Please design the adapter between a 42 mm planetary gear motor and the bearing bracket of a crawler's wheel drive. It must centre the motor on the bracket's shaft.

Datum is the shaft axis at the bracket's face. A bearing of 30 mm outside diameter stands 1.5 mm proud of that face. The bracket has four M4 threads at ±17 mm across and ±21 mm up. The motor has a 25 mm boss, 2.5 mm high, and four M4 threads 8 mm deep on a 32 mm circle, at 45° to those directions.

A wall runs 22 mm beside the axis. The motor is 124 mm long, and its bay ends 135.5 mm from the bracket's face. The peak motor reaction is 10 N m, and the bearing may push 130 N towards the motor. The bay is dry and closed. Yearly need: 400.

The motor's screws sit on a 16 mm radius, almost under the bearing's 15 mm radius. They therefore have to go in first, with their heads sunk below the bearing.

The plate is 7.5 mm thick. On the bracket's side a 30 mm recess, 1.6 mm deep, centres on the proud bearing ring and backs it up. Pockets of 10.5 mm go 0.2 mm deeper, with countersinks below them. M4 × 12 screws then reach 6.3 mm into the motor's 8 mm threads.

From the other side a 25.05 mm bore takes the motor's boss. Bore and recess are cut in one set-up, because their alignment is the part's whole job.

The outline is 43 × 52 mm, which leaves 0.5 mm to the wall. At 10 N m each outer screw resists 10,000 / (4 × 27) = 93 N, so milled and anodised 6061-T6 plate is sufficient.

CAD program (build123d, mm):

```python
"""Motor flange. The motor seats on z = 0; its screws lie under the bearing."""

import math
from build123d import *

UP = (0, 0, 1)
DOWN = (0, 0, -1)
SIDES = (1, -1)
METRIC = {2: (0.4, 1.6, 2.4), 2.5: (0.45, 2.05, 2.9), 3: (0.5, 2.5, 3.4), 4: (0.7, 3.3, 4.5), 5: (0.8, 4.2, 5.5), 8: (1.25, 6.8, 9),
          10: (1, 9, 11), 12: (1.5, 10.5, 13), 16: (1, 15, 17), 24: (1.5, 22.5, 25)}
B6903 = (17, 30, 7)
PINION_BEARINGS = (34, 44)
MOTOR_Y = 57
BRACKET_Y = 32.5
BRACKET_T = 17
MOTOR_FLANGE, MOTOR_FLANGE_T, FLANGE_SCREWS = (43, 52), MOTOR_Y - BRACKET_Y - BRACKET_T, [(s * 17, k * 21) for s in SIDES for k in SIDES]
FLANGE_PILOT, FLANGE_HEAD_D = PINION_BEARINGS[1] + B6903[2] + 0.1 - BRACKET_Y - BRACKET_T, 10.5  # the flange is centred on the rear bearing
DRIVE_MOTOR = dict(d=42, gearbox=48, can=64, encoder=12, boss=(25, 2.5), shaft=(10, 22, 1), circle=32, thread=4, holes=4, deep=8)


def polar(r, angle):
    return r * math.cos(math.radians(angle)), r * math.sin(math.radians(angle))


def spot(at, way=UP, across=None):
    """A place whose z points the given way."""
    return Location(Plane(at, x_dir=across, z_dir=way))


def outline(*corners):
    """A face within straight edges; a third number at a corner chamfers it, a negative one rounds it."""
    edges, ends = [], []
    for k, corner in enumerate(corners):
        here, cut = Vector(corner[:2]), corner[2] if len(corner) > 2 else 0
        a, b = ((Vector(corners[i % len(corners)][:2]) - here).normalized() for i in (k - 1, k + 1))
        half = math.radians(a.get_angle(b)) / 2
        leg = cut if cut >= 0 else -cut / math.tan(half)
        ends.append((here + a * leg, here + b * leg))
        if cut > 0:
            edges.append(Edge.make_line(*ends[-1]))
        elif cut < 0:
            edges.append(Edge.make_three_point_arc(ends[-1][0], here + (a + b).normalized() * (cut - cut / math.sin(half)), ends[-1][1]))
    edges += [Edge.make_line(p[1], q[0]) for p, q in zip(ends, ends[1:] + ends[:1]) if (p[1] - q[0]).length > 1e-6]
    face = Face(Wire.combine(edges)[0])
    return face if face.normal_at().Z > 0 else -face


def section(*corners):
    """The half section of a turned piece about z, from (diameter, z) corners."""
    return Plane.XZ * outline(*[(d / 2, *rest) for d, *rest in corners])


def oblong(width, height, r, at=(0, 0)):
    return outline(*[(at[0] + s * width / 2, at[1] + k * height / 2, -r) for s, k in ((1, 1), (-1, 1), (-1, -1), (1, -1))])


class Bore(BasePartObject):
    """A round hole of (diameter, depth) corners, cut down from the current locations."""

    def __init__(self, *corners):
        face = section((0, 0), *[(d, -depth) for d, depth in corners], *[(0, -corners[-1][1])] * (corners[-1][0] > 0))
        super().__init__(Solid.revolve(face, 360, Axis.Z), mode=Mode.SUBTRACT)


def Seat(d, depth, lead=0.4):
    Bore((d + 2 * lead, 0), (d, lead), (d, depth))


def Clearance(m, depth):
    Bore((METRIC[m][2], 0), (METRIC[m][2], depth))


def Countersunk(m, depth):
    Bore((2.24 * m, 0), (METRIC[m][2], (2.24 * m - METRIC[m][2]) / 2), (METRIC[m][2], depth))


def motor_holes(motor, turn=45):
    return [polar(motor["circle"] / 2, turn + k * 360 / motor["holes"]) for k in range(motor["holes"])]


def on(plane, points):
    return [Location(plane) * Pos(*p) for p in points]


with BuildPart() as flange:
    extrude(oblong(*MOTOR_FLANGE, 3), MOTOR_FLANGE_T)
    top = Plane.XY.offset(MOTOR_FLANGE_T)
    with Locations(top):
        Bore((B6903[1], 0), (B6903[1], FLANGE_PILOT))
    with Locations(spot((0, 0, 0), DOWN)):
        Seat(DRIVE_MOTOR["boss"][0] + 0.05, MOTOR_FLANGE_T)
    with Locations(*on(top, motor_holes(DRIVE_MOTOR))):
        Bore((FLANGE_HEAD_D, 0), (FLANGE_HEAD_D, FLANGE_PILOT + 0.2))
    with Locations(*on(top.offset(-FLANGE_PILOT - 0.2), motor_holes(DRIVE_MOTOR))):
        Countersunk(4, MOTOR_FLANGE_T)
    with Locations(*on(top, FLANGE_SCREWS)):
        Clearance(4, MOTOR_FLANGE_T)

result = flange.part
```
